- Job: close the top of a small servo's slideway and hold the slider down.
- Datum: board top, under the slideway's centreline at mid stroke; x away from the motor, y rearward, z up; mm.
- Frame: walls 3.9 wide outside, 15.4 long, tops at z 4.2. Corner posts fill the corners beyond x ±1.65 and y ±6.65, up to z 4.5.
- Under the walls there is 0.35 of space above the board, except on the +x side within y ±3.0 and on the −x side forward of y 0.4, where the wall stands on the board.
- On the −x side a motor cage joins the wall forward of y 0.4.
- Slider: a horn 1.2 thick and 3.3 long passes up through the cover and travels ±4.9. Shoes beside it, x 0.8 to 1.5 each side, push up with 2.1 N in all.
- Mass matters: the whole servo should weigh 1.5 g.
- 200,000 a year.

The slider pushes upward, so this is a bearing surface as well as a lid. Aluminium sheet of 0.3 mm does that in less height than a moulded lid, and a progressive die suits the quantity.

The sheet folds into a channel over the frame's walls. The slot is 14.3 × 1.6 mm. It leaves 0.2 mm on each side of the horn and ends beyond its travel, while the shoes stay under metal.

The outer flange is 13.1 mm long, to fit between the posts. A notch 6.2 mm wide clears the part of the wall that stands on the board and splits the lower edge into two tabs. The motor-side flange stops at the cage, so it is only 6.05 mm long and has one tab. All three fold under the walls by a 0.3 mm flat. Forward of the short flange the edge has no tab, so its lift under load needs a test.

CAD program (OpenSCAD, mm):

```openscad
// Cover. A channel of sheet; as stamped, its three tabs still point straight down.

$fn = 96;
eps = 0.01;

AXIS_H = 2.7;
CHANNEL_Y = -0.6;
ROOM_L = 14.2;
ROOM_W = 2.4;
SIDE_WALL = 0.75;
END_WALL = 0.6;
WALL_H = 4.2;
CHANNEL_L = ROOM_L + 2 * END_WALL;
CHANNEL_W = ROOM_W + 2 * SIDE_WALL;
POST_L = 1.05;
POST_W = 0.6;
CAGE_REAR_Y = -0.2;
COVER_T = 0.3;
BEND_R = 0.3;
COVER_W = CHANNEL_W + 2 * COVER_T;
COVER_H = WALL_H + COVER_T;
COVER_L = CHANNEL_L - 0.1;
FLANGE_L = CHANNEL_L - 2 * POST_L - 0.2;
TONGUE_W = COVER_W - 2 * POST_W - 0.2;
SLOT_L = ROOM_L + 0.1;
SLOT_W = 1.6;
CORNER_R = 0.15;
NOTCH_L = 6.2;
NOTCH_H = 1.25;
NOTCH_R = 0.3;
// the flat edge beside the cage, and the relief where the short flange ends
LIP_W = 0.4;
RELIEF_W = 0.3;
// tabs folded under the walls
FOLD_H = 0.05;
FOLD_L = 0.3;
SHORT_FLANGE_Y = CAGE_REAR_Y + 0.1 - CHANNEL_Y;

outer_r = BEND_R + COVER_T;

module rounded_rect(w, l, r) {
    offset(r = r) square([w - 2 * r, l - 2 * r], center = true);
}

module channel_profile() {
    difference() {
        translate([0, (COVER_H + FOLD_H) / 2])
            difference() {
                rounded_rect(COVER_W, COVER_H - FOLD_H, outer_r);
                rounded_rect(CHANNEL_W, COVER_H - FOLD_H - 2 * COVER_T, BEND_R);
            }
        square([CHANNEL_W - 2 * (BEND_R + FOLD_L), 2 * NOTCH_H], center = true);
    }
}

module channel() {
    difference() {
        rotate([90, 0, 0])
            linear_extrude(FLANGE_L, center = true) channel_profile();

        // The motor-side flange ends at the cage
        translate([-COVER_W / 2 - eps, SHORT_FLANGE_Y - CHANNEL_L, AXIS_H - COVER_H]) {
            cube([outer_r + eps, CHANNEL_L, 2 * COVER_H]);
            cube([COVER_W / 2 + eps, CHANNEL_L, COVER_H]);
        }
    }
}

module top_plate() {
    lip_l = FLANGE_L / 2 + SHORT_FLANGE_Y - RELIEF_W;
    translate([0, 0, WALL_H])
        linear_extrude(COVER_T) {
            rounded_rect(TONGUE_W, COVER_L, CORNER_R);
            translate([outer_r - COVER_W / 2, (lip_l - FLANGE_L) / 2])
                rounded_rect(2 * LIP_W, lip_l, CORNER_R);
        }
}

difference() {
    union() {
        channel();
        top_plate();
    }

    // Slot for the horn, and the notch in the outer flange
    translate([0, 0, WALL_H - eps])
        linear_extrude(COVER_T + 2 * eps) rounded_rect(SLOT_W, SLOT_L, CORNER_R);
    rotate([90, 0, 90])
        linear_extrude(COVER_W) rounded_rect(NOTCH_L, 2 * NOTCH_H, NOTCH_R);
}
```
